Please design the last gear of a robot vacuum's brush drive. It turns the brush roller at 1,150 rpm with 0.05 N m, and 0.2 N m when hair jams it. The roller must pull off endwise for cleaning.

Distances run along the axis from the outer face of its bearing, positive away from the roller:
- Bearing 6801, 12 x 21 x 5, from 0 to -5. Its inner ring turns with the gear.
- A guard against hair, with a 12.8 mm hole, from -5.3 to -6.5.
- The roller's end at -6.8, with a hexagonal socket 10.4 mm across flats at its mouth and 6 mm deep, which narrows by 1 degree a side.
- The driving pinion in PA6: 13 teeth, module 0.8, 20 degrees, profile shift +0.35, at 15.6 mm. The ratio is 2:1.
- A larger gear wheel turns from 5.7 outward and must not be touched.

It runs in grease. 60,000 a year.

Ratio and centre distance give 26 teeth of module 0.8, with a profile shift of -0.35 against the pinion's +0.35. Acetal runs well against PA6. A jam puts 0.2 / 0.0104 = 19 N on a tooth. The tooth's root is 1.09 mm thick and 5 mm wide, and the load acts 1.7 mm above it: 6 x 19 x 1.7 / (5 x 1.09²) = 33 MPa. Acetal yields at about 65 MPa, but sharp corners at the roots can double the stress, which would leave nothing in hand in a jam. So the roots have a radius of 0.25 mm, which raises the stress only about 1.5 times, to 50 MPa. The pinion's tips, 6.28 mm from its axis, stay 0.2 mm clear of the roots: 15.6 - 6.28 - 9.12 = 0.2.

Gear, journal and drive are one moulding, so no joint has to carry the torque. The teeth lie from 0.4 to 5.4 mm, clear of the large wheel. A 14.6 mm shoulder sets them off the bearing and touches only its inner ring.

The journal is 12.04 mm across, a light press, and runs on through the hair guard. Beyond it a hexagon, 10 mm across flats, enters the roller by 5 mm. It has 0.4 mm of play and tapers by 1 degree a side, so the roller slips on and off by hand.

Recesses from both ends leave a 2.2 mm web. Walls stay near 2.5 mm at journal and teeth, so the teeth shrink evenly.

The model, in build123d:

```python
"""Roller drive gear. The bearing's outer face lies at z = 1.8, and +z points away from the roller."""

import math
from build123d import *

THIN = 1.8
DRAFT = 0.6
PRESS = 0.04  # interference of the journal in the bearing's inner ring
SHIFT = 0.35  # profile shift of all pinions, and minus that of all wheels
ROLLER_STAGES = [(0.8, 13, 48), (0.8, 13, 26)]


def tan(degrees):
    return math.tan(math.radians(degrees))


def polar(r, degrees, centre=(0, 0)):
    return centre[0] + r * math.cos(math.radians(degrees)), centre[1] + r * math.sin(math.radians(degrees))


CUT = Mode.SUBTRACT


def outline(points, inset=0.0):
    """A face through corners (x, y) or (x, y, radius), drawn in by inset."""
    corners = [Vector(p[0], p[1]) for p in points]
    hand = math.copysign(1, sum(a.cross(b).Z for a, b in zip(corners, corners[1:] + corners[:1])))
    ends = []
    for k, corner in enumerate(corners):
        come, go = (corner - corners[k - 1]).normalized(), (corners[(k + 1) % len(corners)] - corner).normalized()
        turn = math.atan2(come.cross(go).Z, come.dot(go)) * hand
        inward = Vector(-(come + go).Y, (come + go).X).normalized() * hand
        corner = corner + inward * (inset / math.cos(turn / 2))
        r = max(points[k][2] - math.copysign(1, turn) * inset, 0.2) if len(points[k]) > 2 and points[k][2] else 0
        back = r * abs(math.tan(turn / 2))
        ends.append((corner - come * back, corner + inward * math.copysign(r / math.cos(turn / 2) - r, turn), corner + go * back))
    edges = []
    for (start, middle, end), after in zip(ends, ends[1:] + ends[:1]):
        if (end - start).length > 1e-6:
            edges.append(Edge.make_three_point_arc(start, middle, end))
        edges.append(Edge.make_line(end, after[0]))
    return Face(Wire(edges))


def drafted(face_of, shape, z0, z1, draft, on, inset):
    """Extrusion from z0 to z1 that narrows toward z1."""
    ends = [on.offset(z) * face_of(shape, inset + d) for z, d in ((z0, 0), (z1, abs(z1 - z0) * tan(draft)))]
    if not draft:
        return Solid.extrude(ends[0], on.z_dir * (z1 - z0))
    return Solid.make_loft([f.outer_wire() for f in ends], ruled=True)


def prism(points, z0, z1, draft=DRAFT, on=Plane.XY, inset=0.0):
    return drafted(outline, points, z0, z1, draft, on, inset)


def post(centre, d, z0, z1, draft=DRAFT, on=Plane.XY):
    """A round boss or cored hole, d across at z0."""
    base = Plane(on.from_local_coords((centre[0], centre[1], z0)), x_dir=on.x_dir, z_dir=on.z_dir * math.copysign(1, z1 - z0))
    high = abs(z1 - z0)
    return Solid.make_cone(d / 2, d / 2 - high * tan(draft), high, base) if draft else Solid.make_cylinder(d / 2, high, base)


def hole(centre, d, z0, z1, on=Plane.XY):
    return post(centre, d, z0, z1, 0, on)


def teeth(module, count, shift):
    """Involute spur teeth, 20 degrees, with backlash for moulding; one tooth lies on +x."""
    pitch, pressure = module * count / 2, math.radians(20)
    base, tip, root = pitch * math.cos(pressure), pitch + module * (1 + shift), pitch - module * (1.25 - shift)
    thick = module * (math.pi / 2 + 2 * shift * math.tan(pressure) - 0.12) - 0.02
    roll = lambda a: math.tan(a) - a
    half = lambda r: math.degrees(thick / (2 * pitch) + roll(pressure) - roll(math.acos(min(base / r, 1))))
    low = max(base, root)
    flank = (low, low + 0.45 * (tip - low), tip)
    edges = []
    for k in range(count):
        at, after = 360 * k / count, 360 * (k + 1) / count
        edges += [Edge.make_three_point_arc(*[polar(r, at - half(r)) for r in flank]), Edge.make_line(polar(tip, at - half(tip)), polar(tip, at + half(tip))),
                  Edge.make_three_point_arc(*[polar(r, at + half(r)) for r in flank[::-1]])]
        gap = [polar(r, a) for r, a in ((low, at + half(low)), (root, at + half(low)), (root, after - half(low)), (low, after - half(low)))]
        edges += [Edge.make_line(a, b) for a, b in zip(gap, gap[1:]) if math.dist(a, b) > 1e-6]
    return Face(Wire(edges))


def toothed(stage, which, z0, z1):
    """The pinion (1) or wheel (2) of a stage."""
    return Solid.extrude(Pos(0, 0, z0) * teeth(stage[0], stage[which], SHIFT if which == 1 else -SHIFT), Vector(0, 0, z1 - z0))


ROLLER_A = (2.2, 7.2)
TOOTH_ROOT = 0.25  # radius at the teeth's roots, where a sharp corner could double the stress of a jam
HEX = 10  # the roller's drive


def hexagon(flats):
    return [polar(flats / math.sqrt(3), 60 * k) for k in range(6)]


with BuildPart() as gear:
    add(toothed(ROLLER_STAGES[1], 2, *ROLLER_A))
    fillet(gear.edges().filter_by(Axis.Z).filter_by(lambda edge: math.hypot(edge.center().X, edge.center().Y) < 9.5), TOOTH_ROOT)  # the roots lie at 9.12
    add([hole((0, 0), 14.6, THIN, ROLLER_A[0]), hole((0, 0), 12 + PRESS, THIN, -4.7), prism(hexagon(HEX), -4.7, -10, 1)])
    add([post((0, 0), 7, -11, ROLLER_A[0]), post((0, 0), 13, ROLLER_A[1], ROLLER_A[0] + 2.2, 3)], mode=CUT)

result = gear.part
```
